Design the body of a 24 V brake magnet. It must pull a flat steel armature across 0.15 mm against 98 N of springs, with 310 ampere-turns when hot. Datum: its back, z = 0; the armature waits at z = 19.15.

- Coil on a bobbin: 23.2 mm bore, 36.6 mm outside, 14.9 mm long. Its 4.4 mm wide lead-out and a 4 mm wide socket point along −x; the socket spans z = 11.9 to 17.4.
- Six springs, 4 mm outside, 11.15 mm long when fitted, on radius 21.5 mm from 30°, every 60°.
- Three M2.5 screws from the front, on the same radius at 0°, 120°, 240°, reaching 5.1 mm in.
- Three M3 screws from the back, at 75°, 195°, 315°, reaching 5 mm in.
- Seat in the motor: 50.04 mm bore. A 12 mm shaft turns through the middle.
- 40,000 a year.

The flux must run up an inner ring, across to the armature and back down an outer ring, so the body is a pot with one annular groove. Soft magnetic sintered steel can be pressed with that groove in place, which saves cutting 15.5 mm deep into solid bar.

The groove runs from 23 to 37 mm diameter. The inner pole has 262 mm² of section. The 3.5 mm back offers 2π × 11.5 × 3.5 = 253 mm² where the flux turns outward, so neither throttles the other much.

A 5 mm slot on the −x side, as deep as the groove, takes the lead-out and socket. The 14 mm bore clears the shaft by 1 mm.

The spring pockets are 4.4 mm wide and 11 mm deep, which with the 0.15 mm gap gives the fitted length. Only 0.8 mm of metal separates them from the groove, too thin to fill with powder, so they are drilled after sintering. So are the threads. The pole face is ground.

CAD program (build123d, mm):

```python
"""Brake magnet body. Origin: the middle of its back."""

from math import cos, radians, sin
from build123d import *

LEAD_IN = 0.3
BRAKE_D = 50
BRAKE_L = 19
BRAKE_BORE = 14
COIL_GROOVE_D, COIL_GROOVE_DEPTH, LEAD_SLOT_W = (23, 37), 15.5, 5
BRAKE_SCREW_R, BRAKE_MOUNT_ANGLE, BRAKE_THREAD = 21.5, 75, 6.5
SPRINGS, SPRING_ANGLE, SPRING_POCKET_D, SPRING_POCKET_DEPTH = 6, 30, 4.4, 11
DOWN = (0, 0, -1)
STANDING = (Align.CENTER, Align.CENTER, Align.MIN)
HANGING = (Align.CENTER, Align.CENTER, Align.MAX)


def polar(radius, angle):
    return radius * cos(radians(angle)), radius * sin(radians(angle))


def circle_of(radius, count, start=0):
    return [polar(radius, start + k * 360 / count) for k in range(count)]


BRAKE_HOLES = circle_of(BRAKE_SCREW_R, 3)
BRAKE_MOUNT_HOLES = circle_of(BRAKE_SCREW_R, 3, BRAKE_MOUNT_ANGLE)
SPRING_HOLES = circle_of(BRAKE_SCREW_R, SPRINGS, SPRING_ANGLE)


def coil_room():
    """The coil's groove and the slot for its socket."""
    with BuildSketch() as room:
        Circle(COIL_GROOVE_D[1] / 2)
        Rectangle(BRAKE_D / 2 + 1, LEAD_SLOT_W, align=(Align.MAX, Align.CENTER))
        Circle(COIL_GROOVE_D[0] / 2, mode=Mode.SUBTRACT)
    return room.sketch


with BuildPart() as body:
    Cylinder(BRAKE_D / 2, BRAKE_L, align=STANDING)
    chamfer(body.edges().sort_by(Axis.Z)[0], LEAD_IN)
    Hole(BRAKE_BORE / 2)
    extrude(Pos(0, 0, BRAKE_L) * coil_room(), COIL_GROOVE_DEPTH, dir=DOWN, mode=Mode.SUBTRACT)
    with Locations((0, 0, BRAKE_L)):
        with Locations(*SPRING_HOLES):
            Cylinder(SPRING_POCKET_D / 2, SPRING_POCKET_DEPTH, align=HANGING, mode=Mode.SUBTRACT)
        with Locations(*BRAKE_HOLES):
            Cylinder(2.5 / 2, BRAKE_THREAD + 1.2, align=HANGING, mode=Mode.SUBTRACT)
    with Locations(*BRAKE_MOUNT_HOLES):
        Cylinder(3 / 2, BRAKE_THREAD + 1.2, align=STANDING, mode=Mode.SUBTRACT)

result = body.part
```
